- Magnetic core of the three-phase common-mode choke in a motor drive's mains filter. It must hold back noise that flows in all three phases together; the load currents, 26.5 A each, cancel in it.
- Three coils sit on it, 120 degrees apart. Each has six turns of two 2.24 mm enamelled wires in hand, laid in two layers: 16 mm wide and 4.5 mm thick.
- Between neighbouring coils stands a plastic web, 1.5 mm thick at its foot. The coils must not touch it or each other.
- Room, from the choke's upright axis and the board's face: the nearest capacitors begin 31 mm from the axis, and the cover's ribs hang 61 mm above the board. The coils must fit in as well.
- The core is carried 6 mm above the board.
- Yearly need: 40,000.

As the three load currents cancel, the core sees little but noise and needs no air gap. Among ferrites, a closed ring of MnZn gives the most inductance for six turns. It is pressed along its axis and fired.

The coils set the bore. With 30 mm, their inner faces lie at a radius of 10.5 mm and leave 3.8 mm between neighbours, enough for the web. With 26 mm that radius would be 8.5 mm. Each coil would then spread 70 degrees to either side of its middle, where only 60 are free, and they would collide.

The outside is 50 mm. With 4.5 mm of wire it reaches 29.5 mm from the axis, inside the 31 mm allowed. Sideways there is no more to gain, so I take the section from the height: 10 x 30 mm, or just under 300 mm² with its rounded edges.

The edges are rounded to 1.5 mm, because thick wire pulled over a sharp one would lose its enamel. An epoxy coat insulates the ferrite from the wire.

CAD program (OpenSCAD, mm):

```openscad
// Choke core, on its upright axis; z = 0 is its underside, 6 mm above the board's face.

$fn = 96;

eps = 0.01;

ring = [50, 30, 30]; // outer diameter, inner diameter, height
corner_radius = 1.5;

// The choke ring's section
module ring_section() {
    translate([ring[1] / 2, 0])
        offset(r = corner_radius)
            offset(delta = -corner_radius)
                square([(ring[0] - ring[1]) / 2, ring[2]]);
}

rotate_extrude($fn = 192)
    ring_section();
```
